A sheet-steel junction box stands behind a robot arm's base, and the tail of a motor sticks into it out of a tunnel in that base. Design the wall that closes the box's front round the motor and backs a foam seal against the tunnel's end.

Heights are from the common floor, widths from the centreline. Inside, the box is 246.2 mm wide and 243.1 mm high. Its side walls, of 1.9 mm sheet, bend outward at the floor into feet, and curve away from the inside with a radius of 3.9 mm. The motor is 180 mm square and spans 15 to 195 mm in height; the box is lowered over it from above. The seal is 8 mm wide. Its outer edge runs from ±122.5 mm at the floor to ±118 mm at the top, 234 mm up. The tunnel's end leans 1° from upright, and the wall stands parallel to it. Drilling dust must stay out. Four a year.

The box comes down over the motor, so the wall can't be a closed frame. It is an arch, open at the floor, which straddles the motor.

The outline fills the box's inside, 246.2 mm wide, and is welded to the box all round. It starts 0.2 mm above the floor, so the box rests on its own feet. The opening is 200 mm wide and 220 mm high, with 16 mm upper corners. That leaves 10 mm at each side of the motor and 25 mm above it.

What remains is a band about 23 mm wide, and the whole 8 mm seal lies on it, along the legs and across the top. Just above the floor the seal comes within 0.6 mm of the wall's edge, so the weld runs inside the box; a bead on the front would lift the seal.

The box's sides curve away into the feet. Beside a leg that ran straight down, that would leave a hole nearly 3 mm wide and 4 mm high, outside the seal, and dust would get in. So each leg ends in a toe, 2 mm wide and 2 mm high, which slopes out under the curve. The slit that remains is less than 0.7 mm wide, and the weld closes it. The bead is carried on under the toe as far as the seal, to close the 0.2 mm above the floor there too. It is ground flush with the box's feet underneath, and with the wall in front, where the seal lies.

I cut it from 4.8 mm mild steel, thicker than the box's sheet needs to be. The two narrow legs have to stay flat through the welding, because the seal can only make up small errors.

The model, in build123d:

```python
"""Junction box front."""

from collections import namedtuple
from functools import cache
from build123d import *

T2 = 1.9
T5 = 4.76
BASE_H = 250
RING_T = 30
BOX_SIZE = (255, 250, 245)
SHEET_BEND = 2
Servo = namedtuple("Servo", "name square length pilot pcd screw shaft reach rotor stack kg")
BIG_SERVO = Servo("AC servo motor 4.4 kW 400 V, 28 N m, 4000 rpm, with 43 N m brake and absolute encoder", 180, 290, 114.3, 200, 12, 35, 55, 100, 130, 23)
CUT = Mode.SUBTRACT
BOX_HALF = BOX_SIZE[1] / 2


@cache
def make_junction_box_front():
    """It is welded in all round, parallel to the drafted end of the base's tunnel, and straddles the motor. Drawn lying flat: x from the centreline, y up from the floor, z toward the tunnel."""
    half, motor = BOX_HALF - T2, BIG_SERVO.square / 2 + 10
    with BuildPart() as plate:
        extrude(arch(0.2, BOX_SIZE[2] - T2, half, half, SHEET_BEND, Plane.XY), T5)
        extrude(arch(0.2, 12.2, half + 2, half - 10, SHEET_BEND, Plane.XY), T5)  # its lower corners are the legs' toes, under the curves of the box's sides
        extrude(arch(0, BASE_H - RING_T, motor, motor, 16, Plane.XY), T5, mode=CUT)
    return plate.part


def arch(low, high, foot, head, radius, on):
    with BuildSketch(on) as sketch:
        Polygon((-foot, low), (foot, low), (head, high), (-head, high), align=None)
        fillet(sketch.vertices().group_by(Axis.Y)[-1], radius)
    return sketch.sketch


result = make_junction_box_front()
```
